Carries a spray needle's positioning stage to and from an ion source. Datum: left rail's axis (x, z) and the source's front plate (y, towards the operator), mm.

- Rails: stainless, 7.95 across, at x 0 and 34. End washers stop the carriage 122 from the plate. Travel is 50.
- Stage: 10 N, on a 55 mm square slide with its underside at z 8; M3 screws at x 8.5, y 28 and 58.
- Clamp: a knob screw, M4 × 80, at x 53.5, z 0, pulls the carriage against the plate and needs 8 of thread there. It has to find its thread unaided.
- Lock: a spring plunger, body 10 across, enters from the left at y 53. Its 3 mm pin drops into the left rail.
- Switch: a plunger in the plate at x 17, z 0 is pressed when the carriage is home.
- Cable clip: M3 in the front face, x 12.5, z 0.
- 150 a year.

Rails of 122 mm less 50 mm of travel leave 72 mm for the carriage, and I use all of it. Long guides on rails only 34 mm apart keep it from cocking when it is pulled off centre. The same 72 mm leaves the clamp screw its 8 mm in the plate.

It is an 82 × 72 × 16 mm aluminium block, milled and black anodised, so a hard layer runs on the stainless rails. With 10 N on it, plain 8 mm bores are enough and bushings aren't needed. The play of 0.05 mm disappears when the flat back face is clamped to the plate. That face also presses the switch.

The clamp screw's hole is 6.5 mm wide but narrows to 4.3 mm over the last 20 mm, which leads the tip into its thread. From the left, a 10 mm pocket 13 mm deep takes the plunger's body, and a 3.1 mm hole carries its pin into the rail bore. The slide's threads lie between the bores.

CAD program (OpenSCAD, mm):

```openscad
// Carriage. The origin isn't the brief's datum: here the left rail's axis is at
// x 23.5, z -85, the plate's face is at y -92, and y runs away from the operator.

$fn = 96;
eps = 0.01;

FACE = -92;
CARRIAGE_X = [3.5, 85.5];
CARRIAGE_Y = [-164, FACE];
CARRIAGE_Z = [-93, -77];
RAILS = [[23.5, -85], [57.5, -85]];
RAIL_D = 8;
STOP_Y = -145;
RETAINER = [77, -85];
CLIP = [36, -85];
SLIDE_HOLES = 15;
STAGE_X = 32;
STAGE_Y = -135;

// Rotations that point a drill along an axis
ALONG_X = [0, 90, 0];
ALONG_Y = [-90, 0, 0];
DOWN_Y = [90, 0, 0];
DOWN_Z = [180, 0, 0];

function at_y(point, y) = [point[0], y, point[1]];

module block(xs, ys, zs) {
    translate([xs[0], ys[0], zs[0]])
        cube([xs[1] - xs[0], ys[1] - ys[0], zs[1] - zs[0]]);
}

// Drills from a point on an outer face to a depth below it.
module drill(point, way, diameter, depth) {
    translate(point)
        rotate(way)
            translate([0, 0, -eps])
                cylinder(d = diameter, h = depth + eps);
}

difference() {
    block(CARRIAGE_X, CARRIAGE_Y, CARRIAGE_Z);

    for (rail = RAILS)
        drill(at_y(rail, FACE), DOWN_Y, RAIL_D, FACE - CARRIAGE_Y[0] + eps);

    drill(at_y(RETAINER, FACE), DOWN_Y, 4.3, 20 + eps); // leads the retaining screw into its thread
    drill(at_y(RETAINER, CARRIAGE_Y[0]), ALONG_Y, 6.5, FACE - 20 - CARRIAGE_Y[0]);

    drill(at_y(CLIP, CARRIAGE_Y[0]), ALONG_Y, 3, 9);

    drill([CARRIAGE_X[0], STOP_Y, RAILS[0][1]], ALONG_X, 10, 13);
    drill([CARRIAGE_X[0], STOP_Y, RAILS[0][1]], ALONG_X, 3.1, 18);

    for (y = [-SLIDE_HOLES, SLIDE_HOLES])
        drill([STAGE_X, STAGE_Y + y, CARRIAGE_Z[1]], DOWN_Z, 3, 9);
}
```
